A small motor with a lead screw works the plunger of a syringe. It has to be carried on the front of a vertical aluminium web, 3 mm thick.

Datum: the web's front face and the motor's mounting plane, which faces down.

- Motor: 28 mm square and 32 mm high, 22 mm pilot, M2.5 threads on a 23 mm square. Its axis is 17.5 mm ahead of the web, so its back is 3.5 mm from it.
- Thrust along the axis: 30 N, 45 N at the peak.
- Below, the moving nut comes up to 11 mm under the mounting plane.
- Above, a spring reel starts 37 mm over it.
- The web is reached with a driver from behind only.
- One per robot, 200 robots a year.

An angle is the least that joins a horizontal motor face to a vertical web. The shelf is 32 mm wide and 33.5 mm deep, with a 22.4 mm hole for the pilot and four 2.9 mm holes for the motor's screws. The other leg stands up 26 mm behind the motor, below the reel.

Steel of 1.52 mm is enough. At the bend, 45 N acts on a lever of about 15.5 mm, which gives 700 N mm and 57 MPa, against a yield of at least 140 MPa.

No driver reaches the web from the front. The upright leg therefore has two holes for self-clinching M3 nuts, 18 mm apart. They stand only 1.5 mm out of the sheet, and the screws come through the web from behind.

It is laser-cut, folded and zinc plated; the motor's holes are drilled in a jig.

CAD program (build123d, mm):

```python
"""Plunger bracket.

The web's front face is y = 0, with the motor toward -y; the motor's mounting plane is z = 238.
"""

import math
from collections import defaultdict, namedtuple
from build123d import *

def about(middle, width):
    return middle - width / 2, middle + width / 2


def grid(us, vs):
    return tuple((u, v) for u in us for v in vs)


STEEL = 1.52
RIB_DRAFT = 0.6
PITCH = {2.5: 0.45, 3: 0.5, 4: 0.7, 5: 0.8, 6: 1, 8: 1.25, 10: 1.5, 12: 1.5, 20: 1.5}
CLEARANCE = {2.5: 2.9, 2.9: 3.4, 3: 3.4, 4: 4.5, 4.2: 4.8, 5: 5.5, 6: 6.6, 8: 9}
PILOT = {2.9: 2.3, 4.2: 3.3}
CLINCH = {3: (4.2, 6.3, 1.5), 4: (5.4, 7.9, 2), 5: (6.4, 8.7, 2)}  # self-clinching nuts: hole, body and height
X, Y, Z = Vector(1, 0, 0), Vector(0, 1, 0), Vector(0, 0, 1)
BEAM = Pos(-65, 250, 658)
Guide = namedtuple("Guide", "rail_w rail_h seat pitch block_w block_l height holes")
MGN9 = Guide(9, 6.5, 3, 20, 20, 29, 10, grid(about(0, 10), about(0, 15)))
X_DRAWN = 620
HEAD = BEAM * Pos(X=X_DRAWN)
SPINE_FACE = -9
Z_SADDLE_Y = (SPINE_FACE - MGN9.height - 7, SPINE_FACE - MGN9.height)
SLIDE_WALL = 3
SLIDE = HEAD * Pos(Y=Z_SADDLE_Y[0] - SLIDE_WALL)
SCREW_Y = -17.5
PLUNGER_MOTOR_Z = 238
SMALL_MOTOR_PILOT, SMALL_MOTOR_HOLES = 22, grid(about(0, 23), about(0, 23))  # NEMA 11
CUT = Mode.SUBTRACT
AXES = {"X": X, "Y": Y, "Z": Z}


def facing(point, way, x_way=None):
    """A place whose z points that way."""
    return Location(Plane(point, x_dir=x_way or (Y if abs(Vector(way).X) > 0.9 else X), z_dir=way))


def across(axis, at):
    """The sketch plane square to an axis; its coordinates are the other two, in the order x, y, z."""
    return {"X": Plane.YZ.offset(at), "Y": Plane.XZ.offset(-at), "Z": Plane.XY.offset(at)}[axis]


def outline(points):
    """A face through corners (u, v) or rounded corners (u, v, radius)."""
    corners, turns = [Vector(p[0], p[1]) for p in points], []
    for k, (p, here) in enumerate(zip(points, corners)):
        back, on = (corners[k - 1] - here).normalized(), (corners[(k + 1) % len(points)] - here).normalized()
        radius, half = p[2] if len(p) > 2 else 0, math.radians(back.get_angle(on)) / 2
        leg = radius / math.tan(half)
        turns.append((here + back * leg, radius and here + (back + on).normalized() * (radius / math.sin(half) - radius), here + on * leg))
    edges = []
    for k, (start, crown, end) in enumerate(turns):
        if (start - turns[k - 1][2]).length > 1e-6:
            edges.append(Edge.make_line(turns[k - 1][2], start))
        if (end - start).length > 1e-6:
            edges.append(Edge.make_three_point_arc(start, crown, end))
    return Face(Wire(edges))


def oblong(us, vs, radius=0):
    return [(us[0], vs[0], radius), (us[1], vs[0], radius), (us[1], vs[1], radius), (us[0], vs[1], radius)]


def prism(axis, span, *outlines, mode=Mode.ADD):
    """Sketches the outlines across an axis and extrudes them over the span."""
    with BuildSketch(across(axis, min(span))) as sketch:
        add([outline(points) for points in outlines])
    extrude(sketch.sketch, abs(span[1] - span[0]), dir=AXES[axis], mode=mode)


def rod(axis, span, d, centres=((0, 0),), mode=Mode.ADD):
    with BuildSketch(across(axis, min(span))) as sketch:
        with Locations(*centres):
            Circle(d / 2)
    extrude(sketch.sketch, abs(span[1] - span[0]), dir=AXES[axis], mode=mode)


def bore(axis, span, d, centres=((0, 0),)):
    rod(axis, span, d, centres, CUT)


def turned(profile, places=(Location(),), mode=Mode.ADD):
    """Revolves a profile of (radius, z) about the z of each place."""
    with BuildSketch(Plane.XZ) as sketch:
        add(outline(profile))
    solid = revolve(sketch.sketch, Axis.Z, mode=Mode.PRIVATE)
    add([place * solid for place in places], mode=mode)


def tube_profile(inside, outside, span):
    return oblong((inside / 2, outside / 2), span)


def tapped_profile(d, depth):
    """A blind tapped hole below z = 0: thread, tap drill and drill point."""
    core, floor = (d - PITCH[d]) / 2, depth + 2 * PITCH[d]
    return [(0, 0), (d / 2, 0), (d / 2, -depth), (core, -depth), (core, -floor), (0, -floor - 0.6 * core)]


def strip(axis, span, path, t):
    """Sheet that follows a centre line across the axis, bent to an inside radius of one thickness."""
    points, sides = [Vector(*p) for p in path], ([], [])
    ways = [(b - a).normalized() for a, b in zip(points, points[1:])]
    for here, before, after in zip(points, ways[:1] + ways, ways + ways[-1:]):
        normal, turn = Z.cross(before + after).normalized(), before.cross(after).Z
        for side, sign in zip(sides, (1, -1)):
            corner = here + normal * (sign * t / 2 / normal.dot(Z.cross(after)))
            side.append((corner.X, corner.Y, 0 if abs(turn) < 1e-9 else t if turn * sign > 0 else 2 * t))
    prism(axis, span, sides[0] + sides[1][::-1])


def pan(web, at, us, vs, t, flanges):
    """A sheet whose outer face looks toward web ("-Z") and lies at that level, with flanges {side: length}.

    Sizes are outside sizes. A flange folds away from the outer face, or toward it if its length is negative.
    """
    axis, inward = web[1], 1 if web[0] == "-" else -1
    names = [a for a in "XYZ" if a != axis]
    outer = dict(zip(names, (us, vs)))
    flat = {a: (lo + 2 * t * ("-" + a in flanges), hi - 2 * t * ("+" + a in flanges)) for a, (lo, hi) in outer.items()}
    prism(axis, (at, at + inward * t), oblong(*flat.values()))
    for side, length in flanges.items():
        end, run = side[0] == "+", names[names[0] == side[1]]
        wall, level = outer[side[1]][end] + (-t if end else t) / 2, at + inward * t / 2
        path = [(wall + (-2 if end else 2) * t, level), (wall, level), (wall, at + inward * (length + t * (length < 0)))]
        strip(run, flat[run], path if side[1] < axis else [p[::-1] for p in path], t)


class Screws:
    """Like screws that go in together: their size, their unit, the way their heads face, and where the heads bear."""

    KINDS = {"Cap": "ISO4762", "Button": "ISO7380", "Countersunk": "ISO10642", "Set": "ISO4026", "Tapping": "TAPPING"}
    places = defaultdict(list)

    def __init__(self, kind, d, length, unit, way, level, centres):
        self.kind, self.d, self.length, self.unit, self.centres = kind, d, length, unit, centres
        axis = "XYZ"[[abs(v) for v in way].index(1)]
        self.seats = [facing(across(axis, level).from_local_coords(c), way) for c in centres]
        self.way = Plane(unit * self.seats[0]).z_dir
        size = f"{'' if kind == 'Tapping' else 'M'}{d:g}x{length:g}"
        self.piece, self.standard = f"{kind} screw {size}", f"{self.KINDS[kind]} {size}"
        self.names = [f"{self.piece}-{len(self.places[self.piece]) + k + 1}" for k in range(len(centres))]
        self.places[self.piece] += [unit * seat for seat in self.seats]

    def cut(self, profile, unit=None, mode=CUT):
        turned(profile, [unit.inverse() * self.unit * seat for seat in self.seats] if unit else self.seats, mode)

    def clear(self, unit=None):
        """Clearance holes."""
        r, head = CLEARANCE[self.d] / 2, 1.12 * self.d + 0.05
        mouth = [(head, 0), (r, r - head)] if self.kind == "Countersunk" else [(r, 0)]
        self.cut([(0, 0), *mouth, (r, -self.length), (0, -self.length)], unit)

    def counterbore(self, depth, unit=None):
        self.clear(unit)
        self.cut(tube_profile(0, 1.5 * self.d + 1.5, (0, depth)), unit)

    def hole(self, d, unit=None, more=0):
        self.cut(tube_profile(0, d, (-self.length - more, 0)), unit)

    def tap(self, unit=None, more=4):
        """Through holes: tapped, or pilots for tapping screws."""
        self.hole(PILOT.get(self.d, self.d), unit, more)

    def clinch(self, unit=None):
        """Holes for self-clinching nuts."""
        self.hole(CLINCH[self.d][0], unit)

    def tap_blind(self, unit=None):
        self.cut(tapped_profile(self.d, self.length + 1.5 * PITCH[self.d]), unit)

    def bosses(self, start, end, unit=None, sunk=1):
        """Plastic bosses between two depths under the heads, sunk so far into their wall, and cored for a tapping screw or an insert."""
        tip, hole, slope = self.d + 0.1, PILOT.get(self.d, self.d + 1) / 2, math.tan(math.radians(RIB_DRAFT))
        seat, floor = self.length + 1.1, max(self.length + 1.1, end - sunk)
        core = [(hole + slope * seat / 2, 0), (hole + slope * (seat / 2 - floor), -floor)]
        self.cut([(0, -end), (tip + (end - start) * slope, -end), (tip, -start), (0, -start)], unit, Mode.ADD)
        self.cut([(0, 0), *core, (0, -floor)], unit)

    def ends(self, depth, way=1):
        """Places on the screws' axes, that deep under the heads: for nuts, standoffs and washers."""
        return [self.unit * seat * Pos(Z=-depth) * Rot(X=0 if way > 0 else 180) for seat in self.seats]

    @property
    def step(self):
        return put(self.names, self.way, self.length + 2)


def put(names, way=None, travel=30):
    names = [names] if isinstance(names, str) else names
    return {"put": names, "from": list(way), "travel": travel} if way else {"put": names}


def profile(section, axis, span):
    """A length of an extruded section: its outline less its hollows."""
    prism(axis, span, section[0])
    for hollow in section[1]:
        prism(axis, span, hollow, mode=CUT)


PLUNGER_DRIVE = SLIDE * facing((0, SCREW_Y, PLUNGER_MOTOR_Z), -Z)
PLUNGER_MOTOR_SCREWS = Screws("Cap", 2.5, 5, PLUNGER_DRIVE, Z, STEEL, SMALL_MOTOR_HOLES)
PLUNGER_BRACKET_SCREWS = Screws("Button", 3, 6, SLIDE, Y, SLIDE_WALL, grid(about(0, 18), [PLUNGER_MOTOR_Z + 16]))

shelf = PLUNGER_MOTOR_Z - STEEL
with BuildPart() as bracket:
    pan("-Z", shelf, about(0, 32), (SCREW_Y - 16, 0), STEEL, {"+Y": 26})
    bore("Z", (shelf, PLUNGER_MOTOR_Z), SMALL_MOTOR_PILOT + 0.4, [(0, SCREW_Y)])
    PLUNGER_MOTOR_SCREWS.clear(SLIDE)
    PLUNGER_BRACKET_SCREWS.clinch()

result = bracket.part
```
